- Links the blade sleeve of a 10 kV switch to an interlock bar, which shows the blades' position and blocks the earthing switch while they are shut.
- Datum: the switch shaft's axis and the outer face of a steel crank on the sleeve. Angles are from straight up toward the front, with the switch shut.
- Root: on a crank horn 20 mm wide, at radius 62 mm and 11°.
- Pin: a shoulder screw, M8 with a 10 mm shoulder, at radius 100 mm and 45°. Its shoulder seats 60 mm out from the crank's face.
- Between them stands a bearing block, 36 to 61 mm out, whose front corners reach 45 mm from the axis.
- A fixed screen begins 61 mm out. The pin passes through its slot.
- Motion: 80° with each throw of the switch.
- Load: 250 N on the 300 mm earthing lever, blocked by the bar, puts 75 Nm / 0.278 m = 270 N sideways on the pin, 66 mm from the crank's face.
- 120 a year, indoors.

The pin sits 60 mm out from the crank's face and about 60 mm to the side of the root, so the arm first stands out over the bearing and then turns along the screen. It is 25 x 8 mm mild steel flat bar with one right-angle bend, zinc-plated. At 120 a year that needs only a saw, a bender, a drill and a tap.

The standing leg is 60 mm high and is welded to the crank's horn. Its nearest edge passes 49 mm from the shaft's axis, about 4 mm outside the bearing's corner. The second leg carries the pin 59.7 mm from the root and keeps 1 mm off the screen.

The blocked lever bends the standing leg across its 8 mm thickness: 270 x 66 / (25 x 8² / 6) = 67 MPa at the weld, well below the steel's 235.

The same 8 mm gives the M8 thread about six turns. The bend's inside radius is 10 mm, more than the bar's thickness.

The model, in FreeCAD:

```python
"""Flag arm. Welded onto a horn of the stop crank, it reaches over the bearing and carries the interlock bar's pin through the drive screen.
The origin is on the root's middle line, level with the arm's outer face: x runs toward the pin and z outward, so that the crank's face is at z = -60."""

import math
import FreeCAD as App
import Part
from FreeCAD import Vector

SKIN = 2
WALL_RAIL = 50
SCREEN_X = 429
FRAME_W = 60
FRAME_T = 12
FRAME_X = SCREEN_X - SKIN - FRAME_W / 2
FRAME_Z = WALL_RAIL + FRAME_T
BEARING_H = 25
SHAFT_Z, MAIN_SHAFT_Y = FRAME_Z + BEARING_H, 820
CRANK_T = 15
THROW = 80
SLEEVE_END = FRAME_X - FRAME_W / 2 - CRANK_T - 1
BUFFER_AT = 50
BUFFER_D = 60
STOP_HORN = (66, 20)
FLAG_R, FLAG_AT, FLAG_FOOT, FLAG_ARM, FLAG_X = 100, 45, 62, (25, 8, 10), SCREEN_X - SKIN - 1  # the arm: width, thickness, bend; its outer face


def polar(radius, angle, about=(0, 0)):
    return (about[0] + radius * math.cos(math.radians(angle)), about[1] + radius * math.sin(math.radians(angle)))


def heading(start, end):
    return math.degrees(math.atan2(end[1] - start[1], end[0] - start[0]))


MAIN_SHAFT = (MAIN_SHAFT_Y, SHAFT_Z)
FLAG_PIN = polar(FLAG_R, FLAG_AT, MAIN_SHAFT)
BUFFER = (MAIN_SHAFT_Y + BUFFER_AT, FRAME_Z - FRAME_T / 2)

STOP_CRANK = heading(MAIN_SHAFT, BUFFER) - THROW / 2
HORN_SPREAD = THROW / 2 + math.degrees(math.asin((BUFFER_D + STOP_HORN[1]) / 2 / math.dist(MAIN_SHAFT, BUFFER)))
FLAG_ROOT = polar(FLAG_FOOT, STOP_CRANK + HORN_SPREAD, MAIN_SHAFT)

(width, thick, bend), reach = FLAG_ARM, math.dist(FLAG_ROOT, FLAG_PIN)
foot = SLEEVE_END + CRANK_T - FLAG_X
tip = reach + width / 2
centre = (thick / 2 + bend, -thick - bend)  # of the bend, in x and z


def at(x, z):
    return Vector(x, -width / 2, z)


section = Part.Wire([
    Part.LineSegment(at(-thick / 2, foot), at(-thick / 2, centre[1])).toShape(),
    Part.Arc(at(-thick / 2, centre[1]), at(*polar(bend + thick, 135, centre)), at(centre[0], 0)).toShape(),
    Part.LineSegment(at(centre[0], 0), at(tip, 0)).toShape(),
    Part.LineSegment(at(tip, 0), at(tip, -thick)).toShape(),
    Part.LineSegment(at(tip, -thick), at(centre[0], -thick)).toShape(),
    Part.Arc(at(centre[0], -thick), at(*polar(bend, 135, centre)), at(thick / 2, centre[1])).toShape(),
    Part.LineSegment(at(thick / 2, centre[1]), at(thick / 2, foot)).toShape(),
    Part.LineSegment(at(thick / 2, foot), at(-thick / 2, foot)).toShape(),
])
arm = Part.Face(section).extrude(Vector(0, width, 0))
hole = Part.makeCylinder(8 / 2, thick + 2, Vector(reach, 0, -thick - 1))

result = arm.cut(hole)
Part.show(result)
```
